A speed controller of 0.87 kg sits on the side of a drone's boom, held by two bands round the boom. A band has two halves; this is the plain one, away from the controller.

- The boom is a tube 96 wide and 132 high with 34 mm corners. The halves meet at its middle plane with a 1 mm gap.
- The other half brings four thread-forming screws for plastics, 5 x 25. They sit 16 mm either side of the band's middle and 77 mm above and below the tube's axis. Their heads bear 14 mm beyond the middle plane.
- Screw heads on the boom begin 38 mm to one side of the band's middle.
- Vibration of 10 g, about 50 N a band.
- Sun, rain and rotor wash; it stays on when a controller is changed.
- 240 a year.

Thread-forming screws call for a plastic that holds a thread, and a band under tension for a stiff one: PA6 with 30% glass. The shape draws in one direction, away from the boom, so a plain two-part mould makes it.

The half is 62 mm long and stands 11 mm proud of the tube's side. A solid block would sink and warp, so it is cored out from the boom's side to a 3 mm skin, with two ribs each way. The ribs are 1.5 mm thick at the plane where the halves meet, and thicken toward the skin with 1° of draft. Beside the tube that makes them 3.2 to 3.5 mm thick, more than the skin they stand on, so shallow sink lines will show outside along them. They mar the look, not the strength.

Four 11 mm bosses take the screws in 4.4 mm pilot holes, which stop at the skin and keep the outside closed. The screws reach 10.5 mm into them, about two diameters. The seat follows the tube but opens 0.3 mm at the mouth, so that it releases from the mould.

The part in FreeCAD (millimetres):

```python
"""Clamp cap."""

import FreeCAD as App
import Part
from FreeCAD import Vector
from math import atan2, pi, radians, sqrt, tan

BOOM_W = 96
BOOM_H = 132
BOOM_R = 34
DRAFT = 1
CLAMP_W = 62
CLAMP_T = 11
CLAMP_H = 170
CLAMP_EAR = 22
CLAMP_GAP = 1
CLAMP_SCREW = (16, 77)
CLAMP_FLATS = (48, 68)  # half the height of the flat on the half with the heads and on the one with the pilot holes
CLAMP_WALL, CLAMP_BOSSES, CLAMP_HOLES = 3, (15, 11), (5.8, 4.4)  # cored out between ribs
ESC_SCREW_Z = 26

X, Y, Z = Vector(1, 0, 0), Vector(0, 1, 0), Vector(0, 0, 1)


def polygon_xz(points, y):
    """A closed wire through (x, z) points at that y."""
    corners = [Vector(x, y, z) for x, z in points]
    return Part.makePolygon(corners + corners[:1])


def rectangle_xz(x0, x1, z0, z1, y):
    return polygon_xz(((x0, z0), (x1, z0), (x1, z1), (x0, z1)), y)


def boom_section():
    """The boom's half on +y, a little wider at the clamp's mouth."""
    y, z = BOOM_W / 2, BOOM_H / 2
    flat_y, flat_z = y - BOOM_R, z - BOOM_R
    k = BOOM_R / sqrt(2)
    points = [Vector(0, *p) for p in (
        (y, -flat_z), (y, flat_z), (flat_y, z), (0, z + 0.3),
        (0, -z - 0.3), (flat_y, -z))]
    a, b, c, d, e, f = points
    edges = [
        Part.LineSegment(a, b),
        Part.Arc(b, Vector(0, flat_y + k, flat_z + k), c),
        Part.LineSegment(c, d),
        Part.LineSegment(d, e),
        Part.LineSegment(e, f),
        Part.Arc(f, Vector(0, flat_y + k, -flat_z - k), a),
    ]
    return Part.Face(Part.Wire([edge.toShape() for edge in edges]))


def clamp_outline(flat, start, inset=0.0):
    """The outline seen along x, as a prism wider than the clamp."""
    side, top = BOOM_W / 2 + CLAMP_T, CLAMP_H / 2
    slope = atan2(top - flat, side - CLAMP_EAR)
    ear = CLAMP_EAR - inset * tan(slope / 2)
    flat -= inset * tan((pi / 2 - slope) / 2)
    side, top = side - inset, top - inset
    corners = [Vector(-CLAMP_W, y, z) for y, z in (
        (start, -top), (ear, -top), (side, -flat),
        (side, flat), (ear, top), (start, top))]
    prism = Part.Face(Part.makePolygon(corners + corners[:1])).extrude(X * (2 * CLAMP_W))
    edges = [e for e in prism.Edges if e.BoundBox.XLength > CLAMP_W and e.CenterOfMass.y > CLAMP_GAP]
    return prism.makeFillet(4 - inset, edges)


def clamp_block(flat):
    """The outside of a half on +y, with its draft."""
    start = CLAMP_GAP / 2
    sections = []
    for depth in (0, BOOM_W):
        inset = depth * tan(radians(DRAFT))
        x, z = CLAMP_W / 2 - inset, CLAMP_H / 2 - inset
        sections.append(rectangle_xz(-x, x, -z, z, start + depth))
    return Part.makeLoft(sections, True, True).common(clamp_outline(flat, start))


def clamp_inside(flat):
    """What lies under a half's skin."""
    return clamp_outline(flat, CLAMP_WALL - 10, CLAMP_WALL)


def pocket_sections(boss, y):
    """The pockets' wires at that y: centre, side, top and corner."""
    inset = y * tan(radians(DRAFT))
    u, v = CLAMP_SCREW
    r = boss / 2 + inset
    rib = (CLAMP_WALL - 1.5) / 2 + inset
    side = CLAMP_W / 2 - CLAMP_WALL - inset
    top = CLAMP_H / 2 - CLAMP_WALL - inset
    low, high = ESC_SCREW_Z - rib, ESC_SCREW_Z + rib
    left, right = u - rib, u + rib
    # where the boss meets the end wall and the rib
    dx = sqrt(r ** 2 - (top - v) ** 2)
    z = v - sqrt(r ** 2 - rib ** 2)

    def line(a, b):
        return Part.LineSegment(Vector(a[0], y, a[1]), Vector(b[0], y, b[1])).toShape()

    def arc(a, b, c):
        return Part.Arc(*[Vector(p[0], y, p[1]) for p in (a, b, c)]).toShape()

    centre_wire = rectangle_xz(-left, left, -low, low, y)
    side_wire = rectangle_xz(right, side, -low, low, y)
    top_wire = Part.Wire([
        line((-left, high), (left, high)),
        line((left, high), (left, z)),
        arc((left, z), (u - r, v), (u - dx, top)),
        line((u - dx, top), (dx - u, top)),
        arc((dx - u, top), (r - u, v), (-left, z)),
        line((-left, z), (-left, high)),
    ])
    corner_wire = Part.Wire([
        line((right, high), (side, high)),
        line((side, high), (side, top)),
        line((side, top), (u + dx, top)),
        arc((u + dx, top), (u + r, v), (right, z)),
        line((right, z), (right, high)),
    ])
    return centre_wire, side_wire, top_wire, corner_wire


def clamp_pockets(flat, boss):
    ends = [pocket_sections(boss, y) for y in (0, BOOM_W / 2 + CLAMP_T)]
    centre, side, top, corner = [Part.makeLoft(list(pair), True, True) for pair in zip(*ends)]
    origin = Vector(0, 0, 0)
    upper = [top, corner, corner.mirror(origin, X)]
    pockets = [centre, side, side.mirror(origin, X)] + upper + [p.mirror(origin, Z) for p in upper]
    inside = clamp_inside(flat)
    return [pocket.common(inside) for pocket in pockets]


def clamp_pins(y, d, draft):
    """The mould's four pins on the screws' axes, from y outward."""
    length = BOOM_W / 2
    return [
        Part.makeCone(d / 2, d / 2 + length * tan(radians(draft)), length,
                      Vector(u * CLAMP_SCREW[0], y, v * CLAMP_SCREW[1]), Y)
        for u in (1, -1) for v in (1, -1)
    ]


def clamp_half(flat, boss):
    """Half a band round the boom, on +y; its mouth opens a little."""
    bore = boom_section().translated(X * -CLAMP_W).extrude(X * (2 * CLAMP_W))
    clamp = clamp_block(flat).cut(bore)
    for pocket in clamp_pockets(flat, boss):
        clamp = clamp.cut(pocket)
    return clamp


def nut_half():
    """The half in which the screws form their threads; its pilot holes run on to its skin."""
    clamp = clamp_half(CLAMP_FLATS[1], CLAMP_BOSSES[1])
    inside = clamp_inside(CLAMP_FLATS[1])
    for pin in clamp_pins(0, CLAMP_HOLES[1], -0.6):
        clamp = clamp.cut(pin.common(inside))
    return clamp.removeSplitter()


def make_clamp_cap():
    """The plain half, away from the controller. It lies on +y, and x runs along the boom."""
    return nut_half()


result = make_clamp_cap()
Part.show(result)
```
